We need the hinge lug for a grill's fuel door, one on each side, 40,000 a year. The door falls forward through 90° and the lug must stop it there.

Take the hinge pin's axis as datum, door shut, with x towards the firebox and z up. The pin is 6 mm. The door's side wall is flat from x = −1 to 14 and from z = 26 to 146, and the lug is spot welded to its outside. A fixed bracket stands 3.2 mm outside that wall. The firebox face is at x = 14, and nothing may touch it as the door turns.

The bracket has a stop tab whose front edge is at x = 1, between z = −16 and −14.5. The open door puts about 0.3 N m on each lug, and it is often let drop. It gets hot and stands outdoors.

A flat stamping can be strap, pivot and stop in one. I use 2.5 mm S355, which leaves 0.7 mm of the 3.2 mm gap as play. It is blanked, tumbled, welded to the door and coated with it in heat-resistant powder.

The strap is 13 mm wide and runs up to z = 80, so it has 54 mm of flat door wall for its welds. The pin hole is 6.4 mm, loose enough to turn after coating.

A heel reaches to x = −17, with its lower edge at z = −1. After a 90° turn that edge stands upright at x = 1 and meets the tab about 15 mm below the pin. There 0.3 N m becomes 20 N. The two bottom corners are rounded and stay within 12 mm of the pin, so they clear the firebox as the door falls.

CAD program (FreeCAD, mm):

```python
"""Door lug. Its heel meets the bracket's tab when the door is level."""

import FreeCAD as App
import Part
from FreeCAD import Vector

PIN_HOLE = 6.4
LUG_T = 2.5
HEEL = 17

profile = [(-1, 80), (-1, 24), (-HEEL, 3), (-HEEL, -1), (-8, -1), (-6, -8), (8, -8), (12, 10), (12, 80)]
points = [Vector(x, -LUG_T / 2, z) for x, z in profile]
lug = Part.Face(Part.makePolygon(points + points[:1])).extrude(Vector(0, LUG_T, 0))


def corner_edges(shape):
    """Edges that run through the lug's thickness."""
    return [e for e in shape.Edges if abs(e.CenterOfMass.y) < 0.01]


# Rounded corners: the lug's body, then the heel's top and underside
lug = lug.makeFillet(4, [e for e in corner_edges(lug) if e.CenterOfMass.x > -7])
heel_top = min(corner_edges(lug), key=lambda e: e.CenterOfMass.distanceToPoint(Vector(-HEEL, 0, 3)))
lug = lug.makeFillet(2, [heel_top])
lug = lug.makeFillet(1, [e for e in corner_edges(lug) if e.CenterOfMass.x < -7 and -2 < e.CenterOfMass.z < 0])

pin_hole = Part.makeCylinder(PIN_HOLE / 2, 2 * LUG_T, Vector(0, -LUG_T, 0), Vector(0, 1, 0))

result = lug.cut(pin_hole)
Part.show(result)
```
